- Front half of a toy robot's hollow left arm, with a fixed elbow. A rear half closes on it along the limb's middle line.
- Datum: shoulder axis at the arm's middle; x outward, y back, z up, in mm.
- Elbow centre (0, 8.3, −25.7); wrist (0, 0.3, −50.4); bend 36°.
- Shoulder hub: 8 x 8 square neck, its corners rounded to 1, from x = −7.6 to −5.95, between a 17.4 disc and an 11.7 lip.
- Hand: 7.8 round wrist with 1.65 between its cuff and its 10.6 inner flange.
- Rear half's holes for 2 mm screws, along y: (x −0.6, z 3.6) and (0, −42.6). Each starts from the floor of a round socket, 1 deep and 4.45 across there; the floors lie at y = 1 and y = 5.
- The body's side lies at x = −9 by the shoulder, and at −9.9 from 17 below it. The arm swings past it.
- Drive torque up to 0.1 N m; 850 mm falls.
- 50,000 a year.

The bend would trap a one-piece core, so the arm is two shells whose seam follows the elbow. Each half then draws straight along y from a two-plate mould. ABS with a 1.4 mm wall keeps the moving weight low.

The hub's neck is the loaded spot. The halves leave 7.92 mm between them for its 8 mm flats, so the screws clamp it. At 0.1 N m, with a lever of about 4 mm between the rounded corners, a flat pushes with 25 N on 3 x 1.4 mm of wall: 6 MPa on average, little for ABS. Two crush ribs fill the rest of the 1.65 mm groove and hold the wall against the disc.

At the wrist a 1.4 mm end wall with an 8 mm bore sits between the hand's cuff and flange, which saves a fastener. Two 4.2 mm posts take the screws from behind and pass the seam to locate the rear half.

The model, in CadQuery:

```python
"""Left arm front."""

import math
import cadquery as cq

SHOULDER_X = 36             # from the robot's middle to the flats behind the shoulder discs
ARM_X = 45                  # from the robot's middle to the arm's, where x = 0 here
UPPER_ARM, FOREARM = 27, 26
ELBOW = 36                  # the moulded bend of the arm
CAP_ROWS = [(-5.2, -6.3, 11.4, -10.6, 10.6, 2.3), (-1.5, -7, 10.9, -10.4, 10.4, 2.3), (2.5, -7.4, 8.6, -9.4, 9.4, 2.3), (5.8, -7.2, 4.8, -7.2, 7.2, 2.3), (7.7, -5.8, 1, -4, 4, 2.1), (8.2, -3.8, -1.8, -1.2, 1.2, 2)]
CAP_HEM, CAP_TILT, ELBOW_TILT = (-9.8, -4.6, 9.9, -6.6, 9.6, 2.1), 10, 14      # the bevel under the shoulder cap; cap and elbow band droop outward
UPPER_ARM_PROFILE = [(3, 6.9), (10, 7.8), (19, 8.6), (UPPER_ARM, 8.4)]
FOREARM_PROFILE = [(0, 7.9), (8.5, 8.8), (17, 8.3), (FOREARM, 6.9)]
ELBOW_ROWS = [(-5.2, 7, 7.2), (-2, 8.9, 9.3), (2.2, 8.9, 9.4), (4.8, 7.1, 7.4)]      # the oval band: height, half width, half depth
ARM_WALL = 1.4
FLAT_DRAFT, RIB_DRAFT = 1, 0.6          # degrees
PILOT = 1.6
BOSS = 4.2
KEY_PLAY = 0.2                          # half of it is left along z at the hub's neck
GRIP = 0.04                             # by which each clamped flat is drawn into the hub's neck
SOCKET = 1                              # a boss enters its mate by so much
HUB_DISC = 17.4
HUB_KEY = 8
ARM_ROOT = SHOULDER_X + 1.4 - ARM_X                     # the arm's face on the disc
WRIST_D = 7.8


def even(rows, count=22):
    """Rows at even steps, on curves that pass through the given ones without overshooting."""
    steps = [math.hypot(b[0] - a[0], max(abs(v - u) for u, v in zip(a[1:5], b[1:5]))) for a, b in zip(rows, rows[1:])]
    rates = [[(v - u) / h for u, v in zip(a, b)] for a, b, h in zip(rows, rows[1:], steps)]
    slopes = [rates[0], *([2 * p * q / (p + q) if p * q > 0 else 0 for p, q in zip(a, b)] for a, b in zip(rates, rates[1:])), rates[-1]]
    out = []
    for i in range(count):
        s, k = i * sum(steps) / (count - 1), 0
        while k < len(steps) - 1 and s > steps[k]:
            s, k = s - steps[k], k + 1
        t, h = s / steps[k], steps[k]
        out.append([(1 + 2 * t) * (1 - t) ** 2 * a + t * (1 - t) ** 2 * h * p + t * t * (3 - 2 * t) * b + t * t * (t - 1) * h * q
                    for a, b, p, q in zip(rows[k], rows[k + 1], slopes[k], slopes[k + 1])])
    return out


def inset_rows(rows, inset):
    """The same shape, smaller by inset on every side but its lower end."""
    def shrunk(low, high, below):
        return lambda v: low + below + (v - low) * (high - low - below - inset) / (high - low)
    z = shrunk(rows[0][0], rows[-1][0], 0)
    x = shrunk(min(r[1] for r in rows), max(r[2] for r in rows), inset)
    front, back = -min(r[3] for r in rows), max(r[4] for r in rows)
    return [(z(r[0]), x(r[1]), x(r[2]), r[3] * (1 - inset / front), r[4] * (1 - inset / back), r[5]) for r in even(rows)]


def spaced(fine, count):
    """Points at even steps along a closed chain of points."""
    run = [0]
    for a, b in zip(fine, fine[1:]):
        run.append(run[-1] + (b - a).Length)
    out, i = [], 0
    for k in range(count):
        s = run[-1] * k / count
        while i < len(run) - 2 and s >= run[i + 1]:
            i += 1
        out.append(fine[i] + (fine[i + 1] - fine[i]) * ((s - run[i]) / (run[i + 1] - run[i])))
    return out


def bulge(turn, n):
    """A point of the unit outline of fullness n."""
    return [math.copysign(abs(v) ** (2 / n), v) if abs(v) > 1e-9 else 0 for v in (math.cos(turn), math.sin(turn))]


def whole_section(z, x0, x1, front, back, n):
    """The whole outline at one height."""
    unit = [bulge(math.pi / 2 + k * math.pi / 300, n) for k in range(601)]
    fine = [cq.Vector((x0 + x1 + (x1 - x0) * c) / 2, (front + back + (back - front) * s) / 2, z) for c, s in unit]
    return cq.Wire.assembleEdges([cq.Edge.makeSpline(spaced(fine, 36), periodic=True, parameters=list(range(37)))])


def turned(points):
    """A solid of revolution about z, its rim a spline through points (z, radius)."""
    return (
        cq.Workplane("YZ")
        .spline([(r, z) for z, r in points])
        .lineTo(0, points[-1][0])
        .lineTo(0, points[0][0])
        .close()
        .revolve(360, (0, 0), (0, 1))
        .val()
    )


def rib(x0, x1, z0, z1, length):
    """A drafted rib of a shell, from its edge at y = 0 into the front wall."""
    w, h, more = abs(x1 - x0), abs(z1 - z0), length * math.tan(math.radians(RIB_DRAFT))
    return (
        cq.Workplane("XZ", origin=((x0 + x1) / 2, 0, (z0 + z1) / 2))
        .rect(w, h)
        .workplane(offset=length)
        .rect(w + 2 * more, h + 2 * more)
        .loft(ruled=True)
    )


def screw_post(x, z, tip):
    """A round boss that widens from its tip by its draft."""
    length = 38
    return cq.Solid.makeCone(BOSS / 2, BOSS / 2 + length * math.tan(math.radians(RIB_DRAFT)), length, cq.Vector(x, tip, z), cq.Vector(0, -1, 0))


def pilot(x, z, tip, depth):
    """The hole that a tapping screw cuts its thread in, with a lead-in and draft."""
    r = PILOT / 2 + 0.03
    end = r - depth * math.tan(math.radians(RIB_DRAFT))
    return (
        cq.Workplane("XY", origin=(x, tip, z))
        .polyline([(0, 0), (1.05, 0), (r, -0.4), (end, -depth), (0, -depth)])
        .close()
        .revolve(360, (0, 0), (0, 1))
    )


SIDES = (-1, 1)
HUB_FACE = ARM_ROOT + ARM_X - SHOULDER_X
HUB_OUT = HUB_FACE + ARM_WALL + 0.25
CAP_AT = cq.Location((0, 0, 0), (0, 1, 0), CAP_TILT)
UPPER_AT = cq.Location((0, 0, 0), (1, 0, 0), 180 + ELBOW / 2)
ELBOW_AT = cq.Location((UPPER_AT * cq.Location((0, 0, UPPER_ARM))).toTuple()[0])
FOREARM_AT = ELBOW_AT * cq.Location((0, 0, 0), (1, 0, 0), 180 - ELBOW / 2)
_, screw_y, screw_z = (FOREARM_AT * cq.Location((0, 0, 17.8))).toTuple()[0]
ARM_SCREWS = [(-0.6, 3.6, SOCKET), (0, round(screw_z, 1), round(screw_y + SOCKET + 1.2, 1))]


def arm_side(side):
    """All before or behind the arm's seam, which follows the bend."""
    _, elbow_y, elbow_z = ELBOW_AT.toTuple()[0]
    _, wrist_y, wrist_z = (FOREARM_AT * cq.Location((0, 0, FOREARM + 40))).toTuple()[0]
    seam = [(0, 40), (0, 0), (elbow_y - 0.7, elbow_z + 2.2), (elbow_y - 0.7, elbow_z - 2.2), (wrist_y, wrist_z)]
    return (
        cq.Workplane("YZ", origin=(-50, 0, 0))
        .polyline([*seam, (60 * side, wrist_z), (60 * side, 40)])
        .close()
        .extrude(100)
    )


def flat_across(x, reach=60):
    """All on the +x side of a flat across x that has draft both ways from the seam."""
    far = x + 12 * math.tan(math.radians(FLAT_DRAFT))
    return (
        cq.Workplane("XY", origin=(0, 0, -70))
        .polyline([(x, 0), (far, 12), (far, 30), (reach, 30), (reach, -30), (far, -30), (far, -12)])
        .close()
        .extrude(90)
    )


def arm_body(depth=0.0, wrist=0.0):
    """Shoulder cap, upper arm, elbow band and forearm, so deep under the skin; wrist: so much longer there."""
    forearm = [(z, r - depth) for z, r in FOREARM_PROFILE[:-1]] + [(FOREARM + wrist, FOREARM_PROFILE[-1][1] - depth - 0.17 * wrist)]
    hem = [v + depth * k for v, k in zip(CAP_HEM, (1, 0.7, -0.7, 0.7, -0.7, 0))]
    cap = [whole_section(*r) for r in inset_rows(CAP_ROWS, depth)]
    band = [cq.Workplane("XY", origin=(0, 0, z * (1 - depth / 12))).ellipse(wide - depth, deep - depth).val() for z, wide, deep in ELBOW_ROWS]
    band_at = ELBOW_AT * cq.Location((0, -0.7, 0)) * cq.Location((0, 0, 0), (0, 1, 0), ELBOW_TILT)
    behind = (
        cq.Workplane("XY", origin=(-20, -12, -8.6))
        .box(ARM_ROOT + depth + 0.3 + 20, 24, 20.6, centered=False)
        .cut(flat_across(ARM_ROOT + depth))
    )
    return (
        cq.Workplane(obj=cq.Solid.makeLoft(cap).moved(CAP_AT))
        .union(cq.Solid.makeLoft([whole_section(*hem), cap[0]], True).moved(CAP_AT))
        .union(cq.Solid.makeCone((HUB_DISC - 1.2) / 2 - depth, (HUB_DISC - 2.4) / 2 - depth, 7, cq.Vector(ARM_ROOT - 1, 0, 0), cq.Vector(1, 0, 0)))
        .union(turned([(z, r - depth) for z, r in UPPER_ARM_PROFILE]).moved(UPPER_AT))
        .union(cq.Solid.makeLoft(band, True).moved(band_at))
        .union(turned(forearm).moved(FOREARM_AT))
        .cut(behind)
    )


def hub_key_way():
    """The arm's screws draw its flats tight on the hub's key."""
    return (
        cq.Workplane("YZ", origin=(ARM_ROOT - 3, 0, 0))
        .rect(HUB_KEY - 2 * GRIP, HUB_KEY + KEY_PLAY / 2)
        .extrude(3 + ARM_WALL + 0.5)
        .edges("|X")
        .fillet(0.9)
    )


def hub_ribs():
    """Two crush ribs that wedge the arm's wall against the disc."""
    return [rib(ARM_ROOT + 0.8, ARM_ROOT + HUB_OUT - HUB_FACE + 0.01, k * (HUB_KEY / 2 + 0.3), k * (HUB_KEY / 2 + 1.1), 12) for k in SIDES]


def wrist_bore():
    return cq.Solid.makeCylinder((WRIST_D + 0.2) / 2, ARM_WALL + 2, cq.Vector(0, 0, FOREARM - ARM_WALL - 2), cq.Vector(0, 0, 1)).moved(FOREARM_AT)


def make_left_arm_front():
    posts = [screw_post(x, z, y) for x, z, y in ARM_SCREWS]
    room = arm_body(ARM_WALL, -ARM_WALL)
    for solid in [*posts, *hub_ribs()]:
        room = room.cut(solid)
    half = arm_body().intersect(arm_side(-1)).cut(room)
    for post in posts:
        half = half.union(arm_side(1).intersect(post))
    half = half.cut(hub_key_way()).cut(wrist_bore())
    for (x, z, y), depth in zip(ARM_SCREWS, (7.5, 8.8)):
        half = half.cut(pilot(x, z, y, depth))
    return half


result = make_left_arm_front()
```
